- Datum: the inner face of a 0.6 mm stainless strip, against which a 2.5 inch drive's right side lies.
- The part locates and carries the drive by one M3 side hole (bore 2.46 at least, with a lead-in 3.75 across). The standard lets 2 mm enter.
- The drive can shift up to 1.75 mm away from the strip and must still be held.
- A side stop ends this shift. Drives are 69.85 wide and up to 15 thick, and swing in past the stop from below, with their right side at the strip.
- The strip has a lip that reaches 2.4 under the drive, 0.3 below it. A front stop stands 0.3 ahead of the drive.
- The strip has a 1.6 hole for the part's tail. Behind the strip is a plastic rail, with a hollow 0.55 deep and 2.8 wide.
- Loads from the drive: 22 N down in a shock, 12 N forward when plugged in.
- It belongs to the drive's ground path.
- 400,000 a year, two for each tray; no welding.

With 1.75 mm of possible shift and 2 mm allowed, the nose has to be the full 2.0 long. Its diameter is 2.2, which leaves 0.13 all round in the smallest bore, and a 0.3 chamfer finds the hole. At the full shift only 0.25 of that chamfered tip is left in the hole. A 90° lead-in is about 0.65 deep, so the tip then stands in the lead-in and no longer in the bore: downward and forward, the lip, which still reaches 0.65 under the drive, and the front stop catch it after 0.3, but upward and rearward it can move about 0.8 before the lead-in's slope meets the tip. That slope pushes the drive against the side stop, and if the stop gives by 0.25, the drive is off the nose. Whether the drive is still held there has to be tested. If it isn't, the side stop must be made stiffer. The nose can't be longer, and the shift can't be cut to 1.0, which would keep the nose's full diameter in the bore: tilted by 7° as it swings in, a 15 mm drive reaches 69.85 × cos 7° + 15 × sin 7° = 71.2 from the strip, 1.3 more than when it lies flat.

Stainless 304 conducts to the strip and can be cold-headed. The wire is little thicker than the tail, and the nose is upset from it, so there is no turning.

The tail is 1.55 in diameter and is staked over behind the strip to a head 2.4 across and 0.4 high, which fits the rail's hollow. In the worst case the drive hangs on the nose's tip: 22 N × 2 mm is 44 N·mm, or 42 MPa at the nose's root and 120 MPa in the tail. Both are well within 304.

The model, in FreeCAD:

```python
"""Fixed pin."""

import FreeCAD as App
import Part
from FreeCAD import Vector

PIN_D = 2.2
PIN_L = 2
TAIL_D = 1.55
STAKE_D = 2.4
STAKE_H = 0.4
LINER_T = 0.6


def pin_nose(length=PIN_L):
    return [(PIN_D / 2, 0), (PIN_D / 2, length - 0.3), (PIN_D / 2 - 0.3, length), (0, length)]


def pin_tail(sheet, staked=True):
    """Through a sheet, and staked over behind it; or straight, as it is made."""
    if not staked:
        length = sheet + STAKE_H * (STAKE_D / TAIL_D) ** 2
        return [(0, -length), (TAIL_D / 2, -length), (TAIL_D / 2, 0)]
    return [(0, -sheet - STAKE_H), (STAKE_D / 2, -sheet - STAKE_H), (STAKE_D / 2, -sheet), (TAIL_D / 2, -sheet), (TAIL_D / 2, 0)]


profile = pin_tail(LINER_T) + pin_nose()

wire = Part.makePolygon([Vector(x, 0, z) for x, z in profile + profile[:1]])
result = Part.Face(wire).revolve(Vector(0, 0, 0), Vector(0, 0, 1), 360)
Part.show(result)
```
